- One of three planets between sun and ring in the reduction gear of a wheelchair's drive wheel.
- Sun: module 1.5, 24 teeth. Ring: 72 teeth, 12 mm wide. Pressure angle 20 degrees.
- The planet's axis is 36 mm from the sun's. At least 10.5 mm of tooth width must mesh with the sun.
- It turns on a drawn cup needle bearing, 8 x 12 x 10 mm, whose cup is pressed into the planet.
- Thrust faces on either side are 12.2 mm apart.
- Peak torque on the ring is 74 N m before losses, shared by the three planets, in both directions.
- Grease lubrication in a sealed room.
- 600 a year.

Sun and ring leave one answer for the teeth: (72 - 24) / 2 = 24, at module 1.5. What remains is width, material and treatment.

Each planet passes 74 / 3 / 0.054 = 457 N at the ring and the same at the sun. I use a 12 mm width, which fills the space between the thrust faces with 0.1 mm of play on each side. Over a 10.5 mm mesh with the sun, the tooth root sees about 85 MPa. Every tooth is loaded on both flanks in each turn, so the bending reverses. For that, and for wear, the C45 teeth are hardened after hobbing.

The thin needle cup takes its roundness from the bore around it. The bore is therefore ground after hardening, to 11.985 mm for a press fit, with a 0.4 mm lead-in at both ends. About 10 mm of steel remains between bore and tooth roots, so pressing in the cup hardly moves the teeth.

The model, in FreeCAD:

```python
"""Planet gear."""

import math
import FreeCAD as App
import Part
from FreeCAD import Vector

LEAD_IN = 0.4


def sin(a):
    return math.sin(math.radians(a))


def cos(a):
    return math.cos(math.radians(a))


def spot(r, a):
    return Vector(r * cos(a), r * sin(a), 0)


COARSE_M = 1.5
PLANET_TEETH = 24
BACKLASH = 0.1


def teeth(module, count, root, tip, thinning, steps=2):
    """The flanks of an involute gear with one tooth on +x, at 20 degrees of pressure, as runs of points."""
    pitch, flanks = module * count / 2, []
    base = pitch * cos(20)
    involute = lambda r: math.degrees(math.tan(a := math.acos(min(base / r, 1))) - a)
    half = math.degrees((math.pi * module / 2 - thinning) / 2 / pitch) + involute(pitch)
    radii = [root + (tip - root) * k / steps for k in range(steps + 1)]
    for k in range(count):
        flanks.append([spot(r, k * 360 / count - half + involute(r)) for r in radii])
        flanks.append([spot(r, k * 360 / count + half - involute(r)) for r in radii[::-1]])
    return flanks


def toothed(flanks):
    edges = []
    for a, b in zip(flanks, flanks[1:] + flanks[:1]):
        edges.append(Part.Arc(*a).toShape())
        edges.append(Part.makeLine(a[-1], b[0]))
    return Part.Face(Part.Wire(edges))


def spur(module, count):
    return toothed(teeth(module, count, module * (count / 2 - 1.25), module * (count / 2 + 1), BACKLASH))


def bored(part, d, z0, z1):
    """A plain bore with a lead-in at both ends."""
    piece = part.cut(Part.makeCylinder(d / 2, z1 - z0, Vector(0, 0, z0)))
    # the rims of the bore are the only full circles
    rims = [e for e in piece.Edges if isinstance(e.Curve, Part.Circle) and len(e.Vertexes) == 1]
    return piece.makeChamfer(LEAD_IN, rims)


PLANET_W = 12
PLANET_BORE = 11.985  # 12 N6, for an HK0810


def make_planet_gear():
    planet = spur(COARSE_M, PLANET_TEETH).extrude(Vector(0, 0, PLANET_W))
    return bored(planet, PLANET_BORE, 0, PLANET_W)


result = make_planet_gear()
Part.show(result)
```
